Needed: the fixed half of a small undriven slide that stands on a 30° ramp in a laboratory positioner, 240 a year. Datum: middle of the rail seats' plane; x up the slope, mm.
- The ramp lies 4 below. From it, 2 mm dowels stand 1.8 high at (2.5, -3.2) and (12, 3.2). M1.6 screws go down into it at (5.5, 2.8) and (11, -2.8).
- Two rails, 30 x 4.1, lie on the seats with their outer sides at y ±8.5. Each takes M1.6 screws at x -10, 0, 10 and y ±6.65.
- Each rail has a lip, 12 long, 0.7 thick, reaching 1.8 down, its outer face at y ±5.1. The -y lip sets the slide's direction.
- The +y rail is pushed inward by two leaf springs, 2.4 wide, at x ±5. Their feet bear inward at y 5.1, down to z -3.4. M1.6 set screws bend them from the side, at z -1.2, with about 4.5 N at each tip, 2 above the seats.
- A moving rail, 8.2 wide, passes level with the seats.

Direction matters most, so the rail seats and the wall at y -5.1 that the lip bears on are milled from the top in one holding. The block is 6061-T6, 30 x 17 x 4, matching the rails.

A bay 2.1 deep takes both lips with 0.3 beneath them. It is 0.1 wider than the lips need, so the +y lip hangs free and only the springs place that rail. Each spring's foot stands in a slot 3.4 deep, which leaves a 0.6 floor. The set screws' threads lie in the side wall with 0.4 of metal above them; by the leaf's levers each carries about 11 N.

A gutter, 8.8 wide and 0.8 deep, gives the moving rail air below.

On the dowels I use one close round hole and one slot, 2.4 x 2.02, aimed at it. An error in pitch then cannot jam the bed. The fixing screws' heads are sunk 2.1, below the moving rail.

The model, in CadQuery:

```python
"""Guide bed."""

import math
import cadquery as cq

CLEARANCE = {1.6: 1.8, 2: 2.2, 3: 3.4, 6: 6.6}
DRILL_ANGLE = 140
SLIDE_L, SLIDE_W, BED_H = 30, 17, 4
RAIL_W = 4.1
RAIL_PITCH = 10
RAIL_HOLE_Y = 1.85
RAIL_BORE_D = 3.2
RAIL_HOLES_X = (-RAIL_PITCH, 0, RAIL_PITCH)
OUTER_HOLE_Y = SLIDE_W / 2 - RAIL_HOLE_Y
GUTTER_W, GUTTER_DEPTH = 8.8, 0.8  # room under the centre rail
SIDE_HOLE_D, SIDE_HOLE_DEPTH, SIDE_HOLE_Z, SIDE_HOLES_X, SIDE_END_X = 1.5, 2, -1.2, (-5, 5), 13.5
SCALLOP_DEPTH, SCALLOP_R, SCALLOP_FLAT, SCALLOP_H, NICK_H = 0.3, 1, 1.8, 2.3, 0.5  # round the inner side holes, and nicks along a bed's foot
LIP_T = 0.7
LIP_PLAY = 0.1
BAY_L, BAY_DEPTH, POCKET_CORNER = 14.6, 2.1, 1.1
DATUM_Y = SLIDE_W / 2 - RAIL_W + LIP_T
LEAF_SLOT_L, LEAF_SLOT_Y, LEAF_SLOT_DEPTH, LEAF_SLOT_CORNER = 3.6, 6.6, 3.4, 0.55  # in the bed
DOWEL_SLIP = 2.01
DOWEL_SLOT_L, DOWEL_SLOT_W = 2.4, 2.02  # one dowel of each pair stands in a slot, which takes 0.2 of error in their pitch
GUIDE_SCREWS, GUIDE_DOWELS = [(5.5, 2.8), (11, -2.8)], [(2.5, -3.2), (12, 3.2)]  # uncovered with the guide run down
OUTER_HOLES = [(x, side * OUTER_HOLE_Y) for side in (-1, 1) for x in RAIL_HOLES_X]


def drilled(d, depth):
    """A drilled hole's room, open at the origin towards +y."""
    point = d / 2 / math.tan(math.radians(DRILL_ANGLE / 2))
    return (
        cq.Workplane("XY")
        .polyline([(0, 0), (d / 2, 0), (d / 2, -depth), (0, -depth - point)])
        .close()
        .revolve(360, (0, 0, 0), (0, 1, 0))
    )


def pocket(length, start, width, depth, corner):
    """Room with rounded corners, from y = start, sunk from the top."""
    return (
        cq.Workplane("XY")
        .box(length, width, depth, centered=(True, False, False))
        .edges("|Z")
        .fillet(corner)
        .translate((0, start, -depth))
    )


PLAIN_SIDE_HOLES = [(x, -SLIDE_W / 2) for x in (-SIDE_END_X, *SIDE_HOLES_X, SIDE_END_X)] + [(x, SLIDE_W / 2) for x in (-SIDE_END_X, SIDE_END_X)]
SCALLOPS, NICKS = ([(x, side * (SLIDE_W / 2 - SCALLOP_DEPTH + SCALLOP_R)) for side in (-1, 1) for x in xs] for xs in (SIDE_HOLES_X, RAIL_HOLES_X))
LEAF_SLOT_STEPS = [(GUTTER_W / 2, BAY_DEPTH), (DATUM_Y, LEAF_SLOT_DEPTH)]

bed = (
    cq.Workplane("XY")
    .box(SLIDE_L, SLIDE_W, BED_H)
    .translate((0, 0, -BED_H / 2))
    .moveTo(0, 0)
    .rect(SLIDE_L, GUTTER_W)
    .cutBlind(-GUTTER_DEPTH)
)

# Room for the two rails' lips; its -y side is the datum wall.
bed = bed.cut(pocket(BAY_L, -DATUM_Y, 2 * DATUM_Y + LIP_PLAY, BAY_DEPTH, POCKET_CORNER))

for start, depth in LEAF_SLOT_STEPS:
    leaf_slot = pocket(LEAF_SLOT_L, start, LEAF_SLOT_Y - start, depth, LEAF_SLOT_CORNER)
    for x in SIDE_HOLES_X:
        bed = bed.cut(leaf_slot.translate((x, 0, 0)))

bed = bed.pushPoints(SCALLOPS).slot2D(SCALLOP_FLAT + 2 * SCALLOP_R, 2 * SCALLOP_R).cutBlind(-SCALLOP_H)

side_hole = drilled(SIDE_HOLE_D, SIDE_HOLE_DEPTH)
for x, y in PLAIN_SIDE_HOLES:
    turned = side_hole.rotate((0, 0, 0), (0, 0, 1), 0 if y > 0 else 180)
    bed = bed.cut(turned.translate((x, y, SIDE_HOLE_Z)))

gib_holes = (
    cq.Workplane("XZ", origin=(0, SLIDE_W / 2, SIDE_HOLE_Z))
    .pushPoints([(x, 0) for x in SIDE_HOLES_X])
    .circle(1.6 / 2)
    .extrude(SLIDE_W / 2 - LEAF_SLOT_Y)
)
nicks = (
    cq.Workplane("XY", origin=(0, 0, -BED_H))
    .pushPoints(NICKS)
    .circle(SCALLOP_R)
    .extrude(NICK_H)
)
bed = bed.cut(gib_holes).cut(nicks)

(x0, y0), (x1, y1) = GUIDE_DOWELS
bed = (
    bed.pushPoints(OUTER_HOLES)
    .hole(1.6)
    .pushPoints(GUIDE_SCREWS)
    .cboreHole(CLEARANCE[1.6], RAIL_BORE_D, BAY_DEPTH)
    # At the first dowel of the pair, and pointing at the second.
    .moveTo(x0, y0)
    .slot2D(DOWEL_SLOT_L, DOWEL_SLOT_W, math.degrees(math.atan2(y1 - y0, x1 - x0)))
    .cutBlind(-BED_H)
    .pushPoints([(x1, y1)])
    .hole(DOWEL_SLIP)
)

result = bed
```
